This is the rear half of the cover over a wheeled robot's base. Heights count from the floor, y backward from the wheel axle, x from the middle.
- It stands over a rail whose top is at 30; the rail's outer edge runs 294 out at y = 0 and 320 behind. It meets the front half at y = 0.
- Wheels inside reach x = 225, y = 88 and height 186.
- It fastens to two M4 standoffs at x = ±112, y = 118, with their tops at 202.
- Posts of 14 mm at x = ±148, y = 105 and a cable trunk within 20 mm of the origin pass up through it. It must come off backward without disturbing them.
- A scanner looks out level above 209.
- In the heel: three 10 mm fittings at height 95, x = 0 and ±40, and a 12 mm control at x = 80, height 160.
- 100 a year; no injection moulds.

A hood this large, at 100 a year, is vacuum-formed in ABS over one simple mould, then routed and drilled. Forming asks for walls that lean in. At the seam the sides draw in from 294 mm at the foot to 208 at the top, which also turns the upper edge away from shins.

The wall is 3 mm. The roof's underside lies on the standoffs at 202 and its top at 205, so the screw heads still stay under the scanner's view. The lower edge is at 31, 1 mm above the rail.

Whatever passes up through the roof gets a slot that is open toward the seam: 16 mm wide for the posts, 50 mm for the cables. The cover then slides off backward once its two screws are out. Closed holes would mean lifting everything above it.

Round holes in the heel take the three 10 mm fittings and the 12 mm control.

The part in CadQuery (millimetres):

```python
"""Shoe cover back."""

import math
import cadquery as cq

# Rows: height, half width, front y, back y, y of the widest line,
# fullness (2 an ellipse, 5 nearly square), depth of the crease down the front and by how much the back is narrower.
SHOE = ((30, 309, -330, 320, -170, 2.9, 62, 30), (60, 305, -323, 314, -165, 2.9, 64, 29), (100, 294, -304, 295, -150, 2.9, 66, 22),
        (140, 277, -273, 262, -120, 2.9, 62, 13), (175, 255, -233, 220, -80, 2.9, 54, 5), (196, 234, -197, 186, -45, 3, 44, 1),
        (205, 208, -162, 156, -15, 3, 30, 0))
POINTS = 48  # round each section
SECTIONS = 14
CREASE = 78  # half width of the crease
FAR = 2000


def running(steps):
    """The running total of the steps, from 0."""
    run = [0]
    for step in steps:
        run.append(run[-1] + step)
    return run


def last_before(run, s):
    """Index of the last total that is not beyond s."""
    return max(i for i, total in enumerate(run) if total <= s)


def outline(row):
    """Points round one section, anticlockwise from the middle of the back."""
    z, half, front, back, widest, fullness, crease, taper = row
    steps, quarters = POINTS // 4, []
    for depth, narrower in ((back - widest, taper), (front - widest, 0)):
        fine = []
        for k in range(201):
            across, along = (abs(f(k * math.pi / 400)) ** (2 / fullness) for f in (math.sin, math.cos))
            fine.append(cq.Vector((half - narrower * along) * across, widest + depth * along, z))
        run = running((b - a).Length for a, b in zip(fine, fine[1:]))
        quarter = []
        for k in range(steps):
            s = run[-1] * k / steps
            i = last_before(run, s)
            quarter.append(fine[i] + (fine[i + 1] - fine[i]) * ((s - run[i]) / (run[i + 1] - run[i])))
        quarters.append(quarter + [fine[-1]])
    creased = [p + cq.Vector(0, crease * math.exp(-(p.x / CREASE) ** 2), 0) for p in quarters[1]]
    side = quarters[0] + creased[-2::-1]
    return [cq.Vector(-p.x, p.y, z) for p in side] + side[-2:0:-1]


def faired(rows):
    """The rows at gentle steps, on curves that pass through the given ones and never overshoot them."""
    steps = [math.hypot(b[0] - a[0], max(abs(v - u) for u, v in zip(a[1:4], b[1:4]))) ** 0.6 for a, b in zip(rows, rows[1:])]
    rates = [[(v - u) / h for u, v in zip(a, b)] for a, b, h in zip(rows, rows[1:], steps)]
    slopes = [rates[0], *([2 * p * q / (p + q) if p * q > 0 else 0 for p, q in zip(a, b)] for a, b in zip(rates, rates[1:])), rates[-1]]
    run, out = running(steps), []
    for i in range(SECTIONS - 1):
        s = i * run[-1] / (SECTIONS - 1)
        k = last_before(run, s)
        t, h = (s - run[k]) / steps[k], steps[k]
        out.append([(1 + 2 * t) * (1 - t) ** 2 * a + t * (1 - t) ** 2 * h * p + t * t * (3 - 2 * t) * b + t * t * (t - 1) * h * q
                    for a, b, p, q in zip(rows[k], rows[k + 1], slopes[k], slopes[k + 1])])
    return [*out, rows[-1]]


def body(rows, inset=0.0, roof=0.0):
    """The form as a solid, or the room that lies inset within it. roof moves its top in;
    a room runs past the bottom."""
    grid = [outline(row) for row in faired(rows)]
    ends = {0: rows[0][0] - bool(inset), len(grid) - 1: rows[-1][0] - roof}
    wires = []
    for i, ring in enumerate(grid):
        points = []
        for k, point in enumerate(ring):
            rise = grid[min(i + 1, len(grid) - 1)][k] - grid[max(i - 1, 0)][k]
            point = point - (ring[(k + 1) % len(ring)] - ring[k - 1]).cross(rise).normalized() * inset
            points.append(point + rise * ((ends[i] - point.z) / rise.z) if i in ends else point)
        edge = cq.Edge.makeSpline(points, periodic=True, parameters=list(range(len(points) + 1)))
        wires.append(cq.Wire.assembleEdges([edge]))
    return cq.Solid.makeLoft(wires)


def on_skin(solid, start, way):
    """The tangent plane where a ray from inside leaves a solid; its x lies level."""
    start, way = cq.Vector(*start), cq.Vector(*way)
    ray = cq.Edge.makeLine(start, start + way * FAR).intersect(solid)
    point = max((v.Center() for v in ray.Vertices()), key=lambda p: p.dot(way))
    normal = cq.Workplane(obj=solid).faces("not %PLANE").val().normalAt(point)
    return cq.Plane(point, cq.Vector(0, 0, 1).cross(normal), normal)


SEAM = 0.3
CHASSIS_TOP = 30
RELEASE_D = 12
POST_D = 14
POSTS = ((148, 105), (-148, 105))
TRAY_LEGS = ((112, 118), (-112, 118))
TRUNK_HOLE = 50
SHELL_T = 3
POST_HOLE, SHOE_HEM = POST_D + 2, CHASSIS_TOP + 1
CONTACT_D = 10
CONTACTS = (40, -40, 0.005)  # the middle one a hair off the seam line of the loft
LEG_HOLE = 4.5  # M4, ISO 273 medium
SHOE_TOP = SHOE[-1][0]

# Width and end of each slot that runs in from the seam, for the trunk and the posts
SLOTS = [(TRUNK_HOLE, 0, 2), *[(POST_HOLE, x, y) for x, y in POSTS]]

shoe = body(SHOE)

cover = (
    cq.Workplane(obj=shoe)
    .intersect(cq.Workplane("XY", origin=(0, SEAM, SHOE_HEM)).box(FAR, FAR, FAR, centered=(True, False, False)))
    .cut(cq.Workplane(obj=body(SHOE, SHELL_T, roof=SHELL_T)))
)

for width, x, y in SLOTS:
    cover = cover.cut(
        cq.Workplane("XY", origin=(x, 0, SHOE_TOP)).slot2D(2 * y + width, width, 90).extrude(10, both=True)
    )

# The holes that are drilled in the formed shell: diameter, plane on its outside
holes = [(LEG_HOLE, cq.Plane((x, y, SHOE_TOP), (1, 0, 0), (0, 0, 1))) for x, y in TRAY_LEGS]
holes += [(CONTACT_D, on_skin(shoe, (x, 0, 95), (0, 1, 0))) for x in CONTACTS]
holes += [(RELEASE_D, on_skin(shoe, (80, 0, 160), (0, 1, 0)))]

for d, plane in holes:
    cover = cover.cut(cq.Workplane(plane).workplane(offset=5).circle(d / 2).extrude(-14))

result = cover
```
